- Closes the gap between a humanoid's legs, under the waist, and hides the frame there.
- Datum: the front face of an upright pelvis plate, on the robot's middle, at the height of the hip axes.
- The plate has two M3 threads at x = ±9 mm, 29 mm below the datum. They can only be reached from the front.
- The underside of a deck is 56 mm above the datum.
- A rib 12 mm wide runs forward 43 mm from the plate and hangs down to 8 mm below the datum.
- The waist motor's two plugs hang to 12 mm below the deck, within 15 mm of the middle and 90 to 104 mm ahead of the plate. From one of them a 7.5 mm cable runs back beside the rib and through a slot in the plate.
- The legs' inner plates are 39.5 mm from the middle and reach 38 mm above the datum. Each leg can swing 10° inward and 30° outward about a fore-and-aft axis at x = ±96 mm, at the datum's height. The thigh covers, 33 mm from the middle, swing up past the front.
- No load but handling. 50 a year, painted black.

Legs on both sides limit the width, so I keep the cover 50 mm wide at the top and narrow it to 34 mm at the foot, where an inward swing brings the legs closer. At the top that leaves 8 mm to the thigh covers when they swing straight up. It is tightest when a leg swings 30° outward: the upper edge of its inner plate then tips to 96 - 56.5 cos 30° - 38 sin 30° = 28 mm from the middle, which leaves 3 mm, so the cover must not grow wider. The rib fits inside with plenty of room. On each side of it 16 mm are left for the 7.5 mm cable, and the plugs clear the walls by over 3 mm.

The cover begins 3 mm under the deck, is 106 mm tall, and sweeps forward to about 120 mm ahead of the plate at the top. The wall is 2.5 mm.

The screws are far behind the front skin. Two bosses, 11 mm thick, run from the skin right back to the plate. Each has a 6.5 mm tunnel for screw and driver, and a 2.5 mm seat at its end, so short M3 screws hold the cover.

Such long bosses inside a curved shell would need a complicated mould. Sintered PA12 needs none, and is sanded and painted.

CAD program (CadQuery, mm):

```python
"""Pelvis cover, in the robot's coordinates: z is the height above the floor, -y is forward, and the datum lies at (0, 95, 895)."""

import math
import cadquery as cq

ANKLE_Z, SHANK, THIGH = 95, 440, 360
KNEE_Z = ANKLE_Z + SHANK
HIP_Z = KNEE_Z + THIGH
CLEARANCE = {2: 2.4, 2.5: 2.9, 3: 3.4, 4: 4.5, 5: 5.5, 6: 6.6}  # ISO 273
J104_PLATE = 8
ROLL_Y = 91  # mount face of the hip roll modules
HIP_MOUNT_T = 12
HIP_MOUNT_HALF = 56
PELVIS_Y = ROLL_Y - J104_PLATE + HIP_MOUNT_T
DECK_Z = HIP_Z + HIP_MOUNT_HALF
PELVIS_SCREWS = ((-9, 866), (9, 866))
WALL = 2.5
COVER_M = 3
COVER_SEAT = 2.5
COVER_BOSS = 11
COVER_SINK = 6.5
PELVIS_ROWS = ((842, 17, 45, 100, 70, 3, 3), (862, 23, 8, 100, 60, 3, 6), (905, 25, -14, 100, 55, 3, 6), (955, 25, -26, 100, 50, 3, 6))
FAR = 300


def running(steps):
    """Running totals of the steps, from 0."""
    totals = [0]
    for step in steps:
        totals.append(totals[-1] + step)
    return totals


def last_below(totals, s):
    """Index of the last total that does not exceed s."""
    return sum(total <= s for total in totals) - 1


def eased(rows, count):
    """Rows at even steps, on curves that pass through the given ones and never overshoot them."""
    steps = [math.hypot(b[0] - a[0], max(abs(v - u) for u, v in zip(a[1:4], b[1:4]))) for a, b in zip(rows, rows[1:])]
    rates = [[(v - u) / h for u, v in zip(a, b)] for a, b, h in zip(rows, rows[1:], steps)]
    slopes = [rates[0], *([2 * p * q / (p + q) if p * q > 0 else 0 for p, q in zip(a, b)] for a, b in zip(rates, rates[1:])), rates[-1]]
    ends, out = running(steps), []
    for s in (ends[-1] * i / (count - 1) for i in range(count)):
        k = min(last_below(ends, s), len(steps) - 1)
        t, h = (s - ends[k]) / steps[k], steps[k]
        out.append([(1 + 2 * t) * (1 - t) ** 2 * a + t * (1 - t) ** 2 * h * p + t * t * (3 - 2 * t) * b + t * t * (t - 1) * h * q for a, b, p, q in zip(rows[k], rows[k + 1], slopes[k], slopes[k + 1])])
    return out


def inset(rows, wall):
    """Rows (z, half width, front, back, ...) moved in by a wall, square to the slope of each side."""
    out = []
    for k, row in enumerate(rows):
        a, b = rows[max(k - 1, 0)], rows[min(k + 1, len(rows) - 1)]
        moves = [wall * math.hypot(1, (b[i] - a[i]) / (b[0] - a[0])) for i in (1, 2, 3)]
        out.append([row[0], row[1] - moves[0], row[2] + moves[1], row[3] - moves[2], *row[4:]])
    return out


def oval(z, half, front, back, widest, front_n, back_n):
    """A section across Z. n: 2 an ellipse, 3 full, 6 nearly square."""
    points = []
    for deep, n, sign in ((front - widest, front_n, 1), (back - widest, back_n, -1)):
        fine = [
            cq.Vector(sign * half * math.copysign(abs(math.cos(t)) ** (2 / n), math.cos(t)), widest + deep * abs(math.sin(t)) ** (2 / n), z)
            for t in (k * math.pi / 200 for k in range(201))
        ]
        run = running((b - a).Length for a, b in zip(fine, fine[1:]))
        for s in (run[-1] * k / 12 for k in range(12)):
            i = last_below(run, s)
            points.append(fine[i] + (fine[i + 1] - fine[i]) * ((s - run[i]) / (run[i + 1] - run[i])))
    edge = cq.Edge.makeSpline(points[18:] + points[:18], periodic=True, parameters=list(range(25)))
    return cq.Wire.assembleEdges([edge])


def body(wall=0.0):
    """The solid of the skin, or what lies a wall inside it."""
    rows = eased(PELVIS_ROWS, 8)
    if wall:
        rows = inset(rows, wall)
    return cq.Workplane(obj=cq.Solid.makeLoft([oval(*row) for row in rows]))


def rods(d, start, end):
    """Cylinders along the screws, from start to end below the mounting face."""
    return (
        cq.Workplane("XZ", origin=(0, PELVIS_Y - start, 0))
        .pushPoints(PELVIS_SCREWS)
        .circle(d / 2)
        .extrude(end - start)
    )


room = cq.Workplane("XY").box(2 * FAR, PELVIS_Y - 16 + FAR, DECK_Z - 3, centered=False).translate((-FAR, -FAR, 0))

cover = (
    body()
    .intersect(room)
    .cut(body(WALL))
    .union(rods(COVER_BOSS, 0, 16.5))
    .union(rods(COVER_BOSS, 16.2, 120).intersect(body(1.0)))
    .cut(rods(COVER_SINK, COVER_SEAT, 120))
    .cut(rods(CLEARANCE[COVER_M], -1, COVER_SEAT + 1))
)

result = cover
```
